- Job: carry a cutter head below a boom's nose and swing it through 60° under a cylinder's push.
- Datum: the nose pivot's axis, head folded; x ahead, z up.
- Pivot tube: 50.8 mm diameter, greased through the lever.
- Cylinder's rod pin: 25 mm, at x 157, z −229; the cylinder lies on the lever's right.
- Head: a drum hood of 108.8 mm outside radius about x −328, z −367, and a 38.1 mm square beam centred at x −242, z −272, turned 48°.
- Room: the cylinder's fork begins 21.9 mm to the right of the lever's middle plane, the end of its pin, which overlaps the tail's upper edge, 15.8 mm, and the cylinder's barrel, which passes beside the lever, 15.3 mm; the boom's nose lugs are 76.2 mm apart.
- Load: 4,300 N at the drum's axis, pointing back and 64° upwards in this position.
- Five a year; mud.

One flat plate can join the pivot, rod pin and head, because all three meet the same middle plane. I cut it by plasma from 25.4 mm S355. Half of that is 12.7 mm, which leaves 9 mm to the cylinder's fork, but only 3 mm to the end of the fork's pin and 2.6 mm to the cylinder's barrel.

The front part is an open triangle with limbs about 30 mm wide or more, tying pivot and rod pin together. From it a tail 47 mm deep runs back to the head. At the tail's root 4,300 N makes about 1,190 N m. With a section modulus of 25.4 × 47² / 6 = 9,350 mm³, that is 127 MPa.

The tail ends in a curved saddle that fits the hood, and a notch that takes the beam, so the weld runs along both. An eye of 36 mm radius surrounds the pivot tube and has a drilled, tapped way for a grease nipple. The rod pin's hole is reamed after welding.

CAD program (FreeCAD, mm):

```python
"""Tilt lever, head folded. The origin is on the nose pivot's axis, in the lever's left face; x is ahead, y is up (the brief's z), and z runs to the right through the plate."""

import math

import FreeCAD as App
import Part
from FreeCAD import Vector

WALL = 4.76
WELD_PLAY = 0.3  # of a bar or tube in the hole that it is welded into
GREASE_WAY, GREASE_TAP = 7, 8  # M8 x 1
TILT = Vector(1780, 508, 0)
TILT_EYE = Vector(1937, 279, 0)
TILT_RANGE = (0, 60)
PIVOT_D = 50.8
BUSH = (25, 32, 25)
PIN_D = BUSH[0]
LEVER_T, LEVER_EYE_R, LEVER_NIPPLE = 25.4, 36, 80
LEVER_FRONT = ((25, 17), (223, -250, 25), (223, -293, 18), (-203, -293, 30))
LEVER_BACK = ((-190, -246, 80), (-68, -246, 35), (-60, -68, 80), (-29, -12))
LEVER_WINDOW = ((-27, -58, 20), (38, -51, 25), (123, -166, 25), (123, -252, 15), (-36, -252, 20))
CUTTER = Vector(1452, 141, 0)
WORK_LIFT = 4  # degrees that the boom is raised at work; the head's angles below are measured at work, and turned back by WORK_TURN
WORK_TURN = WORK_LIFT + TILT_RANGE[1]
BEAM, BEAM_R, BEAM_ANGLE, BEAM_LAND, SADDLE_SPAN = 38.1, 7, 112, 7, (94, 131)
HOOD_R = 104
HOOD_OUT = HOOD_R + WALL


def turn(angle):
    return App.Rotation(Vector(0, 0, 1), angle)


def polar(r, angle):
    return turn(angle).multVec(Vector(r, 0, 0))


def hole(d, place):
    return Part.makeCylinder(d / 2, LEVER_T, place)


def outline(*corners):
    """A polygon; a third number rounds that corner."""
    points = [Vector(c[0], c[1], 0) for c in corners]
    starts, ends, arcs = [], [], []
    for i, (x, y, *radius) in enumerate(corners):
        p = points[i]
        if not radius:
            starts.append(p)
            ends.append(p)
            arcs.append(None)
            continue
        r = radius[0]
        back = (points[i - 1] - p).normalize()
        ahead = (points[(i + 1) % len(points)] - p).normalize()
        half = back.getAngle(ahead) / 2
        start = p + back * (r / math.tan(half))
        end = p + ahead * (r / math.tan(half))
        middle = p + (back + ahead).normalize() * (r / math.sin(half) - r)
        starts.append(start)
        ends.append(end)
        arcs.append(Part.Arc(start, middle, end).toShape())
    edges = []
    for i, arc in enumerate(arcs):
        if arc:
            edges.append(arc)
        edges.append(Part.LineSegment(ends[i], starts[(i + 1) % len(starts)]).toShape())
    return Part.Face(Part.Wire(edges))


def corner(point, *radius):
    return (point.x, point.y, *radius)


def grease_way(at, way, depth):
    bore = Part.makeCylinder(GREASE_WAY / 2, depth, at, way * -1)
    tap = Part.makeCylinder(GREASE_TAP / 2, min(depth, GREASE_TAP), at, way * -1)
    return bore.fuse(tap)


BEAM_AT = polar(HOOD_OUT + BEAM / 2, BEAM_ANGLE)
LEVER_GREASE = polar(LEVER_EYE_R, LEVER_NIPPLE) + Vector(0, 0, LEVER_T / 2)


def over_beam(side, land):
    """A point beyond one of the head beam's outer corners: 1 the rear one, -1 the front."""
    return BEAM_AT + turn(BEAM_ANGLE).multVec(Vector(BEAM / 2 + land, side * (BEAM / 2 + land), 0))


def lever_blank():
    at = CUTTER - TILT
    toe, heel, crown, beam = (at + turn(-WORK_TURN).multVec(p) for p in (*[polar(HOOD_R, a) for a in SADDLE_SPAN], over_beam(1, 2 * BEAM_LAND), BEAM_AT))
    up = Vector(0, 0, LEVER_T)

    plate = outline(*reversed([*LEVER_FRONT, corner(toe), corner(heel), corner(crown, 20), *LEVER_BACK])).extrude(up)
    plate = plate.fuse(Part.makeCylinder(LEVER_EYE_R, LEVER_T)).removeSplitter()
    window = outline(*reversed(LEVER_WINDOW)).extrude(up)

    # the saddle on the hood, and the notch for the beam
    saddle = hole(2 * HOOD_OUT, at)
    x, y = (2 * BEAM + WELD_PLAY) / 2, (BEAM + WELD_PLAY) / 2
    notch = outline((-x, -y, BEAM_R), (x, -y, BEAM_R), (x, y, BEAM_R), (-x, y, BEAM_R)).extrude(up)
    notch.Placement = App.Placement(beam, turn(BEAM_ANGLE - WORK_TURN)) * App.Placement(Vector(-BEAM / 2, 0, 0), App.Rotation())

    pivot = hole(PIVOT_D + WELD_PLAY, Vector(0, 0, 0))
    pin = hole(PIN_D, TILT_EYE - TILT)
    for tool in (window, saddle, notch, pivot, pin):
        plate = plate.cut(tool)
    return plate


lever = lever_blank().cut(grease_way(LEVER_GREASE, polar(1, LEVER_NIPPLE), LEVER_EYE_R / 2))

result = lever.removeSplitter()
Part.show(result)
```
